- A fixed cross bar in a drone arm's hinge. Two latch springs push against it, and it spaces the hinge's side walls.
- The walls are 4.5 mm thick with 4.00 mm holes. Their inner faces must be held 15.5 mm apart.
- Datum: the bar's axis at its middle. The springs are 3.9 mm in diameter, at 2.5 mm either side of the middle and square to the bar.
- The latch's own spring seat is 17.9 mm from the bar's axis when locked. The springs must then be 16.5 mm long.
- A 2 mm guide rod runs inside each spring and must slide freely through the bar.
- Spring thrust: 12.6 N at most, in total.
- It must be possible to fix each wall separately, from outside.
- Outdoor use. 2,000 a year.

With only 12.6 N to carry, the bar is shaped by its neighbours, and light, easily turned 6061-T6 is enough.

A 6 mm body, 15.5 mm long, sets the gap between the walls with its two shoulders. A 3.96 mm spigot on each end enters a wall. The spigots end 0.2 mm inside the outer faces, so a screw head in the M2.5 end thread pulls the wall against the shoulder before it can touch the spigot.

A flat milled 1.4 mm from the axis gives the springs a level seat at the required 17.9 - 1.4 = 16.5 mm. It is 10 mm wide, enough for both springs.

The two rod holes are 2.3 mm, which leaves 0.3 mm for the rods to slide without binding. The blind end threads stop short of these holes. Turning comes first; the flat and cross holes follow on the mill.

The part in CadQuery (millimetres):

```python
"""Spring anchor. It sets the gap between the cheeks and takes the thrust of the springs."""

import math
import cadquery as cq

SCREW_D = 2.5
TAP_DRILL = 2.05
TAP_DEPTH, DRILL_DEPTH, DRILL_POINT = 5.5, 6.5, 118  # blind threads
PIN_D, PIN_PLAY = 4, 0.04  # holes in the walls, and the play of the spigots in them
CHEEK_T = 4.5
CHEEK_PITCH = 20
CHEEK_IN, CHEEK_OUT = (CHEEK_PITCH - CHEEK_T) / 2, (CHEEK_PITCH + CHEEK_T) / 2
END_PLAY = 0.2
LEAD_IN = 0.3
ANCHOR_D = 6
SEAT_W, SEAT_UP = 10, 1.4  # the flat that seats both springs
ROD_PITCH = 5
ROD_HOLE_D = 2.3
SIDES = (1, -1)


def blind_thread():
    """The room of a blind M2.5 hole that goes down from z = 0."""
    point = TAP_DRILL / 2 / math.tan(math.radians(DRILL_POINT / 2))
    return (
        cq.Workplane("XZ")
        .polyline([
            (0, 0),
            (SCREW_D / 2, 0),
            (SCREW_D / 2, -TAP_DEPTH),
            (TAP_DRILL / 2, -TAP_DEPTH),
            (TAP_DRILL / 2, -DRILL_DEPTH),
            (0, -DRILL_DEPTH - point),
        ])
        .close()
        .revolve(360, (0, 0, 0), (0, 1, 0))
    )


ANCHOR_L = 2 * (CHEEK_OUT - END_PLAY)

thread = blind_thread()
anchor = (
    cq.Workplane("YZ")
    .cylinder(ANCHOR_L, (PIN_D - PIN_PLAY) / 2)
    .edges("<X or >X")
    .chamfer(LEAD_IN)
    .union(cq.Workplane("YZ").cylinder(2 * CHEEK_IN, ANCHOR_D / 2))
)
for side in SIDES:
    anchor = anchor.cut(
        thread.rotate((0, 0, 0), (0, 1, 0), side * 90).translate((side * ANCHOR_L / 2, 0, 0))
    )

seat = cq.Workplane("XY", origin=(0, 0, SEAT_UP)).box(
    SEAT_W, ANCHOR_D, ANCHOR_D, centered=(True, True, False)
)
rod_holes = cq.Workplane("XY").rarray(ROD_PITCH, 1, 2, 1).cylinder(2 * ANCHOR_D, ROD_HOLE_D / 2)

result = anchor.cut(seat).cut(rod_holes)
```
